Job: cut through a wire's insulation as a 110 tool drives it in, grip the copper for good, and pass 1.5 A to a circuit board. The wires are solid copper, 0.40 to 0.64 mm thick (26 to 22 AWG).

Take the board's underside as datum and measure downward. The board is 1.0 mm thick with a plated hole of 0.85 mm. The wire crosses at right angles to the contact and stops with its insulation at 7.7 mm, so its copper lies at about 8.2 mm. It arrives through a plastic slot 0.8 mm wide whose towers end at 13.3 mm. Neighbouring contacts stand at 3.8 mm pitch along the row. The tool's blow must pass into the board's face, not into the joint in the hole. The part has to stand upright by itself until it is fixed.

Dry indoor use; 8,000,000 a year.

A flat fork does all of this without a bend, so it can be punched at high speed from 0.4 mm phosphor bronze and tin-plated.

The slot is 0.32 mm wide: 0.08 mm under the thinnest copper, and still 0.8 times the thickness, which a punch survives. A V mouth 1.0 mm wide centres the wire.

The fork is 3.0 mm wide down to the slot's root, 5.1 mm below the board, and its tines taper to 1.6 mm over both at the tip. The root lies about 3 mm behind the copper. I estimate 12 N on 26 AWG and 26 N on 22 AWG, to be tested. The latter means about 26 × 2.8 / (0.4 × 1.12²/6) = 870 MPa, so 22 AWG leaves a set, and thinner 26 AWG should not follow it. A rounded eye ends the slot.

Square shoulders carry the blow into the board. The 0.8 × 0.4 mm tail measures 0.89 mm across its corners, so it bites the 0.85 mm hole and stands for soldering.

CAD program (CadQuery, mm):

```python
"""IDC fork. The board's underside is at z = 13.6 and the tines point down, so a depth below the board is 13.6 - z."""

import cadquery as cq

BOARD_Z = 13.6
BOARD_T = 1
BOARD_TOP = BOARD_Z + BOARD_T
TAIL_OUT = 0.4
FORK_T, FORK_W, FORK_TIP_W, FORK_TIP, FORK_SLOT, FORK_ROOT = 0.4, 3, 1.6, 2, 0.32, 8.5
FORK_TAIL = 0.8
FORK_END = BOARD_TOP + 2 * TAIL_OUT

half, tip, tail, slot, eye = FORK_W / 2, FORK_TIP_W / 2, FORK_TAIL / 2, FORK_SLOT / 2, 0.35

# Half of a fork for 22 to 26 AWG: pointed tail, shoulder, a tapered tine that is stiff enough to part the insulation, V mouth, slot and eye
fork = (
    cq.Workplane("XZ")
    .polyline([(0, FORK_END), (tail - 0.15, FORK_END), (tail, FORK_END - 0.5), (tail, BOARD_Z), (half, BOARD_Z), (half, FORK_ROOT),
               (tip, FORK_TIP), (tip - 0.3, FORK_TIP), (slot, FORK_TIP + 1), (slot, FORK_ROOT - 1.4), (eye, FORK_ROOT - 0.5), (eye, FORK_ROOT), (0, FORK_ROOT)])
    .close()
    .extrude(FORK_T / 2, both=True)
    .edges(cq.selectors.NearestToPointSelector((half, 0, BOARD_Z))).fillet(0.2)
    .edges("|Y and <Z").fillet(0.1)
    .edges(cq.selectors.NearestToPointSelector((slot, 0, FORK_TIP + 1))).fillet(0.3)
    .edges(cq.selectors.NearestToPointSelector((eye, 0, FORK_ROOT))).fillet(0.3)
)
fork = fork.mirror("YZ", union=True)

result = fork
```
